Needed: 150 a year of the shaft that a robot's forearm hangs on. It turns in the upper arm and passes a chain sprocket's torque into the forearm's left side plate. Measure z from the arm's middle, left negative.
- Upper arm bearings: 15 x 24 x 5, at z 39 to 44 on both sides.
- Forearm plates: aluminium, z 32.15 to 38.5 on both sides, with 15 mm bores. Only the left one takes the torque.
- Sprocket: 15 mm bore, z -11.5 to 11.5, for a 5 x 5 x 20 key.
- Idlers on 15 x 28 x 7 bearings fill the length from there to z ±25.5 (inner rings 19.2 across); the idlers themselves reach z ±26.4.
- Chains on the idlers reach z ±28.95 and start at 17.05 mm radius.
- Peak torque 28 N m, chain pull 990 N at z = 0.
- Dry, indoors.

Torque has to leave through a joint that fits inside a running chain. That settles the flange: 33 mm across, 0.55 mm inside the chain's plates, and 4.5 mm thick, which keeps it 1.25 mm off the idler. On so small a circle, 25 mm, six M3 screws are not enough to rely on, so two 4 mm dowels carry the load: 28 / 0.025 = 1.1 kN each, or 89 MPa in shear. Their holes are reamed with the plate screwed on, so that both bear.

The rest is one 14.98 mm diameter, 88 mm long over both ends, turned from C45. The chain's pull midway between the bearings bends it with 990 x 0.083 / 4 = 20.5 N m, which is 121 MPa on the 12 mm left at the keyway. The torque adds 28000 / 339 = 82.5 MPa of shear there, and the two together count as √(121² + 3 x 82.5²) = 187 MPa; normalised C45 yields at about 305.

A 19 mm collar next to the flange stops the left idler's inner ring. Idlers and sprocket slide on from the right, and a snap ring in a groove at z 25.5 holds them.

The model, in FreeCAD:

```python
"""Elbow shaft."""

import math
import FreeCAD as App
import Part
from FreeCAD import Vector

TIGHT = 0.02
SHAFT_FIT = 0.02
BEARING_6802 = (15, 24, 5)
RING_GROOVE = 1.1
DOWEL_D = 4
PLATE_T = 6.35
UPPER_IN = 39
FORE_OUT = 38.5
FORE_IN = FORE_OUT - PLATE_T
SHAFT_D = 15
STACK_OUT = 25.5
SHAFT_KEY = (5, 20, 3)
ELBOW_FLANGE_D = 33
ELBOW_FLANGE_T = 4.5
ELBOW_PCD = 25


def polar(r, degrees):
    return (r * math.cos(math.radians(degrees)), r * math.sin(math.radians(degrees)))


def circle_of(pcd, count, start=0):
    return [polar(pcd / 2, start + 360 * k / count) for k in range(count)]


def dowelled_circle(pcd, start=0):
    """Six places for screws, and two opposite ones for dowels."""
    spots = circle_of(pcd, 8, start)
    return [spot for k, spot in enumerate(spots) if k % 4], spots[::4]


def on_bottom(spots, z):
    """Places on a face that looks down."""
    return [Vector(x, y, z) for x, y in spots]


def hole(d, depth, place):
    return Part.makeCylinder(d / 2, depth, place)


def chamfered(points):
    """A profile of (diameter, z), with a chamfer at each corner that has a third number."""
    out = []
    for k, (d, z, *size) in enumerate(points):
        for near in (points[k - 1], points[(k + 1) % len(points)]) if size else ():
            step = size[0] / math.hypot((near[0] - d) / 2, near[1] - z)
            out.append((d + (near[0] - d) * step, z + (near[1] - z) * step))
        if not size:
            out.append((d, z))
    return out


def half_section(points):
    """The face that a turned piece is revolved from: (diameter, z) up the outside and down the bore."""
    corners = [Vector(d / 2, 0, z) for d, z in chamfered(points)]
    return Part.Face(Part.makePolygon(corners + corners[:1]))


def turned(points):
    return half_section(points).revolve(Vector(0, 0, 0), Vector(0, 0, 1), 360)


ELBOW_HOLES, ELBOW_DOWELS = dowelled_circle(ELBOW_PCD)


def key_slot(d, key, z):
    """The key's seat on the shaft's +x side."""
    x = d / 2 - key[2]
    r = key[0] / 2
    end = key[1] / 2
    low, high = z - end + r, z + end - r
    slot = Part.Wire([
        Part.LineSegment(Vector(x, r, low), Vector(x, r, high)).toShape(),
        Part.Arc(Vector(x, r, high), Vector(x, 0, z + end), Vector(x, -r, high)).toShape(),
        Part.LineSegment(Vector(x, -r, high), Vector(x, -r, low)).toShape(),
        Part.Arc(Vector(x, -r, low), Vector(x, 0, z - end), Vector(x, r, low)).toShape(),
    ])
    return Part.Face(slot).extrude(Vector(key[0], 0, 0))


RING_GROOVE_D = 14.3
STACK_D = SHAFT_D - SHAFT_FIT
ELBOW_END = UPPER_IN + BEARING_6802[2]
ELBOW_SHAFT_PROFILE = [(0, -ELBOW_END), (STACK_D, -ELBOW_END, 0.5), (STACK_D, -FORE_IN), (ELBOW_FLANGE_D, -FORE_IN, 0.3), (ELBOW_FLANGE_D, ELBOW_FLANGE_T - FORE_IN, 0.3), (19, ELBOW_FLANGE_T - FORE_IN), (19, -STACK_OUT, 0.3),
                       (STACK_D, -STACK_OUT), (STACK_D, ELBOW_END, 0.5), (0, ELBOW_END)]


def stack_shaft(profile):
    """A shaft that carries an elbow sprocket between two idlers."""
    shaft = turned(profile)
    shaft = shaft.cut(turned([(RING_GROOVE_D, STACK_OUT), (20, STACK_OUT), (20, STACK_OUT + RING_GROOVE), (RING_GROOVE_D, STACK_OUT + RING_GROOVE)]))
    return shaft.cut(key_slot(SHAFT_D, SHAFT_KEY, 0))


shaft = stack_shaft(ELBOW_SHAFT_PROFILE)
holes = [hole(3, ELBOW_FLANGE_T, place) for place in on_bottom(ELBOW_HOLES, -FORE_IN)]
holes += [hole(DOWEL_D - TIGHT, ELBOW_FLANGE_T, place) for place in on_bottom(ELBOW_DOWELS, -FORE_IN)]

result = shaft.cut(holes).removeSplitter()
Part.show(result)
```
